Three of these cross members join the two side rails of a cart's tray and hold up the sheet on which a carton stands.

- Rails: 6063 aluminium, parallel, 50 mm high, 365 mm between their facing sides. A sheet lies on top of the rails and another below, so the bar must be level with both. The bar's ends are welded to the rails, on the upright faces only.
- Positions: one at each end of the carton and one under its middle.
- The two end bars also hold a stop for the carton, by M4 screws from above, 115 mm to each side of the bar's middle. Nothing can be held from below. The carton pushes on a stop with 75 N when the cart brakes.
- Worst load: the full 50 kg carton on the middle bar at mid-span, doubled over floor joints.
- The frame should be light, as it sits high on the cart.
- 600 a year.

Stock box section of 50 x 25 x 2 mm already has the rails' height, so a bar is a sawn length of 365 mm that comes level with them above and below.

At mid-span, 980 N on a 365 mm bar bends it with 980 x 365 / 4 = 89,000 N·mm. The section's modulus is 3,600 mm³, so the stress is 25 MPa. That is low for 6063 aluminium and leaves room for the strength it loses near welds. Steel of the same section would weigh about three times as much, high up.

The M4 screws need threads in a closed tube with a 2 mm wall, so the top has two 6 mm holes, lightly countersunk, for blind rivet nuts whose heads lie flush under the sheet. The middle bar does not use them. I drill it the same anyway: one jig and one spare part cover all three places.

The model, in OpenSCAD:

```openscad
// Tray bar.

$fn = 96;

RAIL_WIDE = 25;
RAIL_HIGH = 50;
RAIL_WALL = 2;
RAIL_CORNER = 0.5;
RAIL_X = 195;
BAR_LONG = 2 * RAIL_X - RAIL_WIDE;
STOP_SCREW = 115;
RIVET_NUT = 6;
RIVET_NUT_HEAD = 7;
SIDES = [1, -1];
eps = 0.01;


module rivet_nut_holes(places) {
    for (p = places)
        translate(p) {
            translate([0, 0, -5])
                cylinder(h = 5 + eps, d = RIVET_NUT);
            // 90 degree countersink
            translate([0, 0, -RIVET_NUT_HEAD / 2])
                cylinder(h = RIVET_NUT_HEAD / 2 + eps, r1 = 0, r2 = RIVET_NUT_HEAD / 2 + eps);
        }
}


STOP_NUTS = [for (s = SIDES) [0, s * STOP_SCREW, RAIL_HIGH]];  // on a rail or bar of the tray


// Box section along y, standing on z = 0.
module box_section(length) {
    translate([0, 0, RAIL_HIGH / 2])
        rotate([90, 0, 0])
            linear_extrude(height = length, center = true)
                difference() {
                    offset(r = RAIL_CORNER)
                        square([RAIL_WIDE - 2 * RAIL_CORNER, RAIL_HIGH - 2 * RAIL_CORNER], center = true);
                    square([RAIL_WIDE - 2 * RAIL_WALL, RAIL_HIGH - 2 * RAIL_WALL], center = true);
                }
}


difference() {
    box_section(BAR_LONG);
    rivet_nut_holes(STOP_NUTS);
}
```
